- Job: hold the left end of an air cooler's tube bundle, stand it on the base and close the air duct's side.
- Datum: middle of the tube pattern on the fins' end face; x outward, y with the air, z up.
- 32 copper tubes, laced at 9.53 mm and expanded to 10. Columns at y = ±12 and ±36, eight tubes each at 36 pitch. The lowest tube is at z = -117 for y = -36 and 12, and at -135 for the others.
- Bends are torch-brazed into the tubes from 4 mm outboard.
- Base at z = -197: M6 at x 19, y 56 and 84.
- Fan shroud's face at y = 104: M5 at x 17, z ±140.
- Inlet grille at y = -75.5; its window ends at x = 29. Warm air must not get round the cooler.
- Carries half of a 16 kg cooler and fan unit.
- 300 a year.

The plate has to grip tubes, stand on a base and seal a duct, so one folded sheet does all three. It is 1.5 mm DC01 steel, cut flat and then folded.

Expanded tubes need more grip than a sheet's edge gives. Each hole is therefore drawn into a collar 1.5 mm high, bored 9.95, which doubles the contact to 3 mm. The collars point outward, away from the fins.

All flanges also turn outward. The rear one, 28 mm wide, takes the shroud's nuts. The foot is 72 mm long and has two 6.6 mm holes for the base. The front edge steps out by 29.5 mm, just past the grille's window, and runs forward to 2 mm from the mesh.

The brazing flame comes close, so the plate gets heat-resistant paint and is masked round the tubes.

The model, in CadQuery:

```python
"""Left end plate.

Here x runs with the air, y up and z inward, so the flanges point to -z.
The origin lies on the fins' end face, at y = 26 and z = -11 from the brief's datum.
"""

import cadquery as cq

BOTH = (-1, 1)
SKIN_Z = 100  # lower edge of cover and panels
SHEET = 1.5
BASE_T = 2.5
BASE_Z = SKIN_Z + SHEET
DECK = BASE_Z + BASE_T
WINDOW_W, WINDOW_H, SILL_Z = 538, 322, 140
AIR_Z = SILL_Z + WINDOW_H / 2
COIL_TUBE = 10
PLATE_COLLAR = 1.5
TUBE_PITCH, ROW_PITCH, ROW_TUBES, COIL_ROWS = 36, 24, 8, 4
FIN_Y = 30
FIN_PITCH = 3.2
PACK_FINS = 30
PACKS = 5
FIN_D, PACK_L = COIL_ROWS * ROW_PITCH, PACK_FINS * FIN_PITCH
COIL_X, COIL_Y = PACKS * PACK_L / 2, FIN_Y + FIN_D / 2
TUBE_ROWS = [[((n - (COIL_ROWS - 1) / 2) * ROW_PITCH, (k - (ROW_TUBES - 1) / 2 + (-1) ** n / 4) * TUBE_PITCH) for k in range(ROW_TUBES)] for n in range(COIL_ROWS)]
COIL_TUBES = [tube for row in TUBE_ROWS for tube in row]
COLLAR_BORE = COIL_TUBE - 0.05  # of fins and end plates
PLATE_Y, PLATE_H, PLATE_FOOT, PLATE_FOOT_Y = 26, 372, 30, (104, 176)
DUCT_Y = 4.5
DUCT_W = WINDOW_W + 1
COOLER_BOLTS = [(COIL_X + 19, y) for y in (134, 162)]
SHROUD_Y = 182
SHROUD_EAR = 28
SHROUD_SCREWS = [(s * (COIL_X + 17), k * 140) for s in BOTH for k in BOTH]
CLINCH = {4: (5.4, 7.9, 2), 5: (6.4, 8.7, 2), 6: (8.7, 11, 4)}  # shank, body, height
CLEAR = {3: 3.4, 4: 4.5, 5: 5.5, 6: 6.6, 8: 9, 10: 11}


def about(centre, spots):
    return [(centre[0] + u, centre[1] + v) for u, v in spots]


PLATE_MIDDLE = ((PLATE_Y + SHROUD_Y) / 2, DECK + PLATE_H / 2)
PLATE_TUBES = about((COIL_Y - PLATE_MIDDLE[0], AIR_Z - PLATE_MIDDLE[1]), COIL_TUBES)


def plain_end_plate():
    middle, depth = PLATE_MIDDLE[0], SHROUD_Y - PLATE_Y
    t, bend = SHEET, 2 * SHEET  # inside and outside bend radii
    x, y = depth / 2, PLATE_H / 2
    top = (DUCT_W + SHEET) / 2 - COIL_X + SHEET / 2  # side of the duct
    lip = DUCT_Y - middle

    plate = (
        cq.Workplane("XZ", origin=(0, y, 0))
        .moveTo(lip, top)
        .lineTo(-x + t - bend, top)
        .tangentArcPoint((bend, -bend))
        .lineTo(-x + t, bend)
        .tangentArcPoint((t, -t))
        .lineTo(x - bend, t)
        .tangentArcPoint((t, t))
        .lineTo(x - t, SHROUD_EAR)
        .lineTo(x, SHROUD_EAR)
        .lineTo(x, bend)
        .tangentArcPoint((-bend, -bend))
        .lineTo(-x + bend, 0)
        .tangentArcPoint((-bend, bend))
        .lineTo(-x, top - bend)
        .tangentArcPoint((-t, t))
        .lineTo(lip, top - t)
        .close()
        .extrude(PLATE_H - bend)
    )

    foot = (
        cq.Workplane("YZ", origin=(PLATE_FOOT_Y[0] - middle, 0, 0))
        .moveTo(-y, PLATE_FOOT)
        .lineTo(-y, bend)
        .tangentArcPoint((bend, -bend))
        .lineTo(-y + 2 * bend, 0)
        .lineTo(-y + 2 * bend, t)
        .lineTo(-y + bend, t)
        .tangentArcPoint((-t, t))
        .lineTo(-y + t, PLATE_FOOT)
        .close()
        .extrude(PLATE_FOOT_Y[1] - PLATE_FOOT_Y[0])
    )

    bolt_holes = (
        cq.Workplane("XZ", origin=(0, -y, 0))
        .pushPoints([(v - middle, u - COIL_X) for u, v in COOLER_BOLTS])
        .circle(CLEAR[6] / 2)
        .extrude(4, both=True)
    )
    screw_holes = (
        cq.Workplane("YZ", origin=(x, 0, 0))
        .pushPoints([(AIR_Z + v - PLATE_MIDDLE[1], u - COIL_X) for u, v in SHROUD_SCREWS if u > 0])
        .circle(CLINCH[5][0] / 2)
        .extrude(4, both=True)
    )
    return plate.union(foot).cut(bolt_holes).cut(screw_holes)


def make_right_end_plate():
    """The tubes are expanded into its drawn collars."""
    tubes = cq.Workplane("XY").pushPoints(PLATE_TUBES)
    collars = tubes.circle((COLLAR_BORE + SHEET) / 2).extrude(SHEET + PLATE_COLLAR)
    bores = cq.Workplane("XY").pushPoints(PLATE_TUBES).circle(COLLAR_BORE / 2).extrude(4, both=True)
    return plain_end_plate().union(collars).cut(bores)


right = make_right_end_plate()
result = right.mirror("XY")
```
